Each end of a forklift's fork frame needs an upright that ties the upper and lower fork bars together and carries the load backrest.

Datum: x from the load axle, forward to the forks; z from the floor with the forks down.

- The bars' ends are 30 mm thick, centred on x = 239. They cover z = 167 to 301 and 440 to 574. Each end passes on about 1.25 kN·m of twist.
- The side-shift rod ends at x = 225, z = 370.5, with an M12 thread, and pushes with up to 26 kN.
- The backrest sheet spans z = 655 to 1,080, with its front at x = 299, level with the forks.
- The frame tilts back 4° about x = 158, z = 550. When it is also shifted, the upright passes in front of mast rails that end at x = 187.

Make 200 a year, for rough handling.

One flat plate does both jobs: 16 mm S355, laser cut, which suits this stepped outline without a tool.

At each bar end an M16 screw clamps the plate, and two 12 mm dowels, 40 mm above and below it, take the twist. 1.25 kN·m / 80 mm = 15.6 kN on a dowel, or 81 MPa of bearing in the 16 mm plate. Screws alone would rely on friction. The laser leaves a hole too rough and tapered for a dowel, so these four are cut at 11 mm and, with the plate screwed on, drilled at 11.8 mm on into the bars, then reamed to 12 mm H7 through both. A 13.5 mm hole takes the shift rod's screw.

The lower part is 70 mm wide, from x = 205 to 275, and covers the bar ends, all but the lowest 10 mm. Above them the plate steps forward, with its front at x = 299 for the backrest and its rear edge at 230. Tilted back by 4°, the top corner moves about 37 mm to x = 193 and clears the rails by 6 mm. A rear edge at 205 all the way up would hit them. A window in the upper part, 41 x 145 mm, saves weight.

CAD program (FreeCAD, mm):

```python
"""Backrest side, drawn lying flat: x is the brief's x, y is its z (height above the floor), and the thickness runs along z."""

import math
import FreeCAD as App
import Part
from FreeCAD import Vector

DOWEL_D = 12
FORK_FACE = 299
FORK_T = 45
FORK_LOW = 15
BAR_FACE = FORK_FACE - FORK_T
BAR_T = 30
CLASS_H = 407
BAR_MID = FORK_LOW + 152 + CLASS_H / 2
SHIFT_X = 225
BACKREST_Z, BACKREST_T, BACKREST_X, BAR_SCREW = (655, 1080), 16, 230, 135  # tilted back, its top stays 6 ahead of the rails
BAR_DOWELS = (BAR_SCREW - 40, BAR_SCREW + 40)
CLEAR = {3: 3.4, 4: 4.5, 5: 5.5, 6: 6.6, 8: 9, 10: 11, 12: 13.5, 16: 17.5, 20: 22}


def outline(*corners):
    """A closed outline; a corner (x, y, r) is rounded."""
    points = [Vector(c[0], c[1], 0) for c in corners]
    ends, arcs = [], []
    for i, c in enumerate(corners):
        p = points[i]
        r = c[2] if len(c) > 2 else 0
        if not r:
            ends.append((p, p))
            arcs.append(None)
            continue
        u = (points[i - 1] - p).normalize()
        v = (points[(i + 1) % len(points)] - p).normalize()
        half = u.getAngle(v) / 2
        setback = r / math.tan(half)
        start, end = p + u * setback, p + v * setback
        middle = p + (u + v).normalize() * (r / math.sin(half) - r)
        ends.append((start, end))
        arcs.append(Part.Arc(start, middle, end).toShape())
    edges = []
    for i, arc in enumerate(arcs):
        if arc:
            edges.append(arc)
        edges.append(Part.LineSegment(ends[i][1], ends[(i + 1) % len(ends)][0]).toShape())
    return Part.Face(Part.Wire(edges))


def frame(x0, x1, y0, y1, r=0):
    return outline((x0, y0, r), (x1, y0, r), (x1, y1, r), (x0, y1, r))


def holes(points, d):
    return [Part.makeCylinder(d / 2, BACKREST_T + 2, Vector(x, y, -1)) for x, y in points]


def make_backrest_side():
    low, (step, top) = BAR_MID - CLASS_H / 2, BACKREST_Z
    side = outline((205, low + 10, 8), (275, low + 10, 8), (275, step - 15, 10), (FORK_FACE, step), (FORK_FACE, top), (BACKREST_X, top, 8), (BACKREST_X, step - 15, 10), (205, step - 65, 10))
    part = side.extrude(Vector(0, 0, BACKREST_T))
    window = frame(BACKREST_X + 14, FORK_FACE - 14, step + 20, step + 165, 6)
    window.translate(Vector(0, 0, -1))
    cuts = [window.extrude(Vector(0, 0, BACKREST_T + 2))]
    cuts += holes([(BAR_FACE - BAR_T / 2, BAR_MID + s * BAR_SCREW) for s in (-1, 1)], CLEAR[16])
    cuts += holes([(BAR_FACE - BAR_T / 2, BAR_MID + s * z) for s in (-1, 1) for z in BAR_DOWELS], DOWEL_D)
    cuts += holes([(SHIFT_X, BAR_MID)], CLEAR[12])
    return part.cut(cuts)


result = make_backrest_side()
Part.show(result)
```
